Two tilting jaws lock a rod, and this part holds their feet and passes their force to the housing. Datum: the housing's shoulder, on the upright axis.
- Housing: 65.12 mm bore above the shoulder; below it a window, 57 mm along the rod, 46.3 mm across, 6 mm deep, corners 12.5 mm in radius. The window must fix the angle within 1°.
- Tube above: 65 mm outside, 60.4 mm inside, starts at 7 mm. Two 3 × 8 mm dowels at 12 mm, square to the rod, must hold it.
- Feet: side by side along the rod, each 16 mm thick and 32 mm wide, soles 1.5 mm below datum. Each needs 0.25 mm to its wall and 0.3 mm underneath. The jaws lean out up to 4.5° and thicken from 8 mm up.
- Load: 7.5 kN outward on either foot, near 2 mm height.
- Air must escape from the tube.

500 a year.

The force arrives about 2 mm above the shoulder, so I put solid metal there: a 65 mm disc, 7 mm thick, that leans directly on the housing bore. The tube and dowels stay out of that load path.

Aluminium 6061-T6 is enough and is turned from a slug, then anodised. Below the disc, a 56 mm end carries two flats 46 mm apart. They are milled first and locate the part for the socket and dowel holes. Above it, a 60.34 mm pilot, 10 mm long, centres the tube.

The socket is 32.5 × 32.4 mm. A gutter along each loaded wall, 9 mm wide and 1 mm deep, runs past the corners, so no cutter radius fouls the square feet. From 7 mm above the shoulder the mouth flares at 30°, to clear the leaning, thickening jaws.

The dowel holes are blind and 2.99 mm, for a press fit. A 4 mm hole through the floor lets the air out.

The model, in build123d:

```python
"""Base of the cartridge: this part, the tube (sleeve) and the air piston in it. The block is the housing.

X runs along the rod. Z = 0 is the part's lower end, 5 mm below the housing's shoulder.
Names that end in _Z count from the housing's underside, 6 mm below the shoulder.
"""

from build123d import *

BLOCK_W = 118  # width and height
ROD_Z = BLOCK_W / 2
EDGE = 0.5
LEAD_IN = 1
CARTRIDGE_D = 65
SEAT_Z = 6  # the shoulder that the vented cartridge stands on
SHELL_CORE_D = 60.4
SLEEVE_Z = 13  # seam between base and sleeve
SEAM = 0.3
BASE_Z = 1
BASE_H = SLEEVE_Z - BASE_Z  # up to the sleeve
BASE_END_D, BASE_FLATS = 56, 46
BASE_END_L = SEAT_Z - BASE_Z
PILOT_D, PILOT_L = SHELL_CORE_D - 0.06, 10
PIN_D, PIN_L = 3, 8  # two ISO 2338 dowels clock the base to the rod openings; the block's seat covers them
PIN_BORE = PIN_D - 0.01
PIN_Y, PIN_Z = CARTRIDGE_D / 2 - SEAM - PIN_L, SLEEVE_Z + PILOT_L / 2  # a dowel's inner end
VENT_D = 4  # lets the piston breathe
JAW_ARM = 51  # pivot to rod axis
FOOT_Z = ROD_Z - JAW_ARM
FOOT_T, FOOT_W, FOOT_L = 16, 32, 3.5
FOOT_PLAY = 0.25  # between each clamped foot and its wall
SOCKET_L, SOCKET_W = 2 * (FOOT_T + FOOT_PLAY), FOOT_W + 0.4
SOCKET_FLOAT = 0.3  # under the feet: the jaws hang on the rod until the air lifts the cartridge against them
SOCKET_FLOOR = FOOT_Z - FOOT_L - SOCKET_FLOAT - BASE_Z
GUTTER_W, GUTTER_DEPTH = 9, 1  # along each wall: room for the square corners and the dipping edge of a foot
FLARE_ANGLE, FLARE_R = 30, 1.5
UP = (Align.CENTER, Align.CENTER, Align.MIN)


def rims(part, z, d):
    """The circular edges of diameter d at height z."""
    return [e for e in part.edges().filter_by(GeomType.CIRCLE) if abs(e.arc_center.Z - z) < 1e-4 and abs(2 * e.radius - d) < 1e-4]


with BuildPart() as base:
    # The end with its two flats
    with BuildSketch():
        Circle(BASE_END_D / 2)
        Rectangle(BASE_END_D + 2, BASE_FLATS, mode=Mode.INTERSECT)
    extrude(amount=BASE_END_L)
    chamfer(base.faces().sort_by(Axis.Z)[0].edges(), LEAD_IN)
    with Locations((0, 0, BASE_END_L)):
        Cylinder(CARTRIDGE_D / 2, BASE_H - BASE_END_L, align=UP)
    with Locations((0, 0, BASE_H)):
        Cylinder(PILOT_D / 2, PILOT_L, align=UP)
    chamfer(rims(base, BASE_END_L, CARTRIDGE_D) + rims(base, BASE_H + PILOT_L, PILOT_D), EDGE)
    chamfer(rims(base, BASE_H, CARTRIDGE_D), SEAM)
    # Socket for the two feet, with its gutters and a flared mouth
    with BuildSketch(Plane.XY.offset(SOCKET_FLOOR)):
        Rectangle(SOCKET_L - GUTTER_W, SOCKET_W)
    extrude(amount=BASE_H + PILOT_L, mode=Mode.SUBTRACT)
    with BuildSketch(Plane.XY.offset(SOCKET_FLOOR - GUTTER_DEPTH)), GridLocations(SOCKET_L - GUTTER_W, 0, 2, 1):
        SlotCenterToCenter(SOCKET_W, GUTTER_W, rotation=90)
    extrude(amount=BASE_H + PILOT_L, mode=Mode.SUBTRACT)
    with BuildSketch(Plane.XY.offset(BASE_H)):
        RectangleRounded(SOCKET_L, SOCKET_W, FLARE_R)
    extrude(amount=PILOT_L, taper=-FLARE_ANGLE, mode=Mode.SUBTRACT)
    Cylinder(VENT_D / 2, SOCKET_FLOOR, align=UP, mode=Mode.SUBTRACT)
    # Blind holes for the dowels
    for way in (1, -1):
        with BuildSketch(Plane((0, way * PIN_Y, PIN_Z - BASE_Z), z_dir=(0, way, 0))):
            Circle(PIN_BORE / 2)
        extrude(amount=PIN_L, mode=Mode.SUBTRACT)

result = base.part
```
